This bracket is the top of a scissor car jack, and 100,000 are needed a year. Take the middle of its top face as datum. Two pivot pins cross it 30 mm below that face and 21 mm to either side; they are 10.75 mm thick, stepping down to 8.75 mm where they pass the rear wall. On them swing two arms, channels 42 mm wide whose toothed heels sweep a radius of 25.5 mm. One tooth on each arm is cut to 22.3 mm, and no part of a heel ever rises further than that above the pins. A seat, 51 x 36 mm, lies on the top face and is held by a 6.6 mm pin through its centre. The load is 22 kN downward, which reaches each pivot as 14.6 kN along its arm. When the jack is lowered, the bracket's side walls must come to rest on the teeth of two lower arms, 42.65 mm below datum and in line with the walls. It lives in a damp boot.

Load comes in on a flat top and leaves through pins on both sides, so the natural shape is an inverted U that straddles the arms. I press it from 4 mm S355. The inside is 42.6 mm wide, which leaves the arms 0.3 mm on each side, and the ceiling is 26 mm above the pivots, just clear of the heels' 25.5 mm sweep. The bends beside it start 22 mm above the pivots, right over the arms' walls, and would catch a full tooth that pointed straight up. The heels rise only 22.3 mm, where the bend takes 0.01 mm of the 0.3 mm play, so they pass.

At the rear holes the pins press with 7,300 / (8.75 x 4) = 209 MPa, which this steel bears unhardened. The top's bending is harder to judge and needs a load test.

The top is flat for 47 mm under the seat, then slopes down at 18 degrees towards both ends; the folds stiffen it. The walls reach 12.65 mm below the pivots, to land on the lower teeth.

The blank is formed in one direction with no undercut and an inside radius of 4 mm. The pivot holes are pierced afterwards, so that they line up, and the piece is painted.

CAD program (OpenSCAD, mm):

```openscad
// Saddle. Lies on its back, as it leaves the die.

$fn = 96;
eps = 0.01;

PIVOT_X = 21; // base rivets; PIVOT_X is also the pitch radius of the teeth
PIVOT_Z = 29;
RISE = 19; // of a closed arm
JOINT_Z = PIVOT_Z + RISE;
TOP_PIVOT_Z = JOINT_Z + RISE;
SHEET = 2.5;
BASE_T = 3;
SADDLE_T = 4;
SADDLE_R = 4;
SIDE_PLAY = 0.3; // between nested, dip-painted walls
UPPER_W = 42;
LOWER_W = UPPER_W + 2 * (SIDE_PLAY + SHEET);
SADDLE_W = UPPER_W + 2 * (SIDE_PLAY + SADDLE_T);
BASE_W = LOWER_W + 2 * (SIDE_PLAY + BASE_T);
SADDLE_L = 68;
SADDLE_TOP = 97;
SADDLE_CORNER_R = 4;
CROWN_L = 50; // the flat under the seat; beyond it the top slopes down, which stiffens it
CROWN_A = 18;
CROWN_R = 10;
SADDLE_DROP = 12.65; // below its rivets: the closed jack rests here on the lower arms' teeth
SADDLE_PIVOT = SADDLE_TOP - TOP_PIVOT_Z;
SADDLE_H = SADDLE_PIVOT + SADDLE_DROP;
PAD_HOLE = 7;
RIVET_HOLE = 11;
TENON_HOLE = 9;

// The holes for two rivets at this height, wide in the front wall and narrow in the rear.
module rivet_holes(z) {
    for (x = [-PIVOT_X, PIVOT_X])
        translate([x, 0, z]) {
            rotate([90, 0, 0]) cylinder(d = RIVET_HOLE, h = BASE_W);
            rotate([-90, 0, 0]) cylinder(d = TENON_HOLE, h = BASE_W);
        }
}

// The bend from the flat to the slope, about the Y axis, with its edges rounded into the walls.
module crown_bend(inset) {
    bend_r = CROWN_R - inset;
    edge_r = SADDLE_R + SADDLE_T - inset;
    width = SADDLE_W - 2 * inset;
    rotate([90, 0, 0])
        rotate([0, 0, -90])
            rotate_extrude(angle = CROWN_A)
                intersection() {
                    offset(r = edge_r)
                        square([2 * (bend_r - edge_r), width - 2 * edge_r], center = true);
                    translate([0, -width / 2]) square([bend_r, width]);
                }
}

// One end of the form, from the bend up along the slope.
module form_end(inset) {
    bend_x = CROWN_L / 2 - CROWN_R * tan(CROWN_A / 2);
    top = 2 * SADDLE_H;
    hull() {
        translate([bend_x, 0, CROWN_R]) crown_bend(inset);
        translate([bend_x + (top - CROWN_R) / tan(CROWN_A), 0, top]) crown_bend(inset);
    }
}

// The solid within the saddle's outer (inset 0) or inner skin, longer and deeper than the saddle.
module saddle_form(inset) {
    hull() {
        form_end(inset);
        mirror([1, 0, 0]) form_end(inset);
    }
}

module outline() {
    rotate([90, 0, 0])
        linear_extrude(height = 2 * SADDLE_W, center = true)
            offset(r = SADDLE_CORNER_R)
                square([SADDLE_L - 2 * SADDLE_CORNER_R, 2 * (SADDLE_H - SADDLE_CORNER_R)], center = true);
}

module pad_hole() {
    translate([0, 0, -eps]) cylinder(d = PAD_HOLE, h = SADDLE_H);
}

difference() {
    intersection() {
        saddle_form(0);
        outline();
    }
    saddle_form(SADDLE_T);
    pad_hole();
    rivet_holes(SADDLE_PIVOT);
}
```
